- A lit strip on each front pillar of a robot sweeper shows people which way it faces. This part closes the pillar's slot and spreads the light. Two per robot, 2,000 a year.
- The slot is 212 mm long and 11.1 mm wide at the outer face, in a wall 3 mm thick.
- Its sides follow the way the wall's mould opens: through the wall, the long sides lean 45° to the face, and the ends lean 27°.
- An LED strip, 196 × 6 × 1.5 mm, blue, 2 W, is fixed to the back of this part.
- Knocks from brooms and boxes, dust, and damp wiping.

A lens with square sides cannot enter a slot that leans 45°, so the section is a parallelogram: 10.7 mm wide, 3 mm deep and shifted 3 mm sideways over that depth. It fills the slot flush with both faces of the wall and leaves a thin gap for glue.

That section is the same from end to end, so it can be drawn as a profile and sawn, with no mould. But a drawn profile holds such a width only to about ±0.2 mm. At 11 mm the lens would be just 0.1 mm narrower than the slot, and many would not go in. At 10.7 mm even the widest, 10.9 mm, goes in, and 0.1 to 0.3 mm a side is left for glue. Polycarbonate takes the knocks, and tinted light blue it shows the strip's colour even when dim. Tint alone does not spread light, so it must be a diffusing grade.

The ends are cut square, which is the simplest cut. Over 3 mm of depth the slot's ends move by 1.5 mm, so the lens is 208.8 mm long and leaves 1.6 mm at each end of the outer face. At the upper end this gap goes right through the wall and widens to about 3 mm at the back, and left open it would let in dust and water. So both ends are filled with neutral-cure silicone when the lens is glued in. The lens still covers the 196 mm LED strip, which is glued to its back.

The part in CadQuery (millimetres):

```python
"""Light lens."""

import cadquery as cq

LIGHT_LENGTH = 212
LENS_WIDTH, LENS_DEPTH = 10.7, 3  # the slot is 11.1 wide, and a drawn profile varies by 0.2 either way


def lens_section():
    """The section of a lens that fills a slot: it leans as the slot does."""
    shift = -LENS_DEPTH  # the slot lies in a 45 degree chamfer
    return [(-LENS_WIDTH / 2, 0), (LENS_WIDTH / 2, 0), (LENS_WIDTH / 2 + shift, -LENS_DEPTH), (-LENS_WIDTH / 2 + shift, -LENS_DEPTH)]


lens = (
    cq.Workplane("YZ")
    .polyline(lens_section())
    .close()
    .extrude(LIGHT_LENGTH / 2 - 1.6, both=True)  # silicone fills the slot beyond the square ends
)

result = lens
```
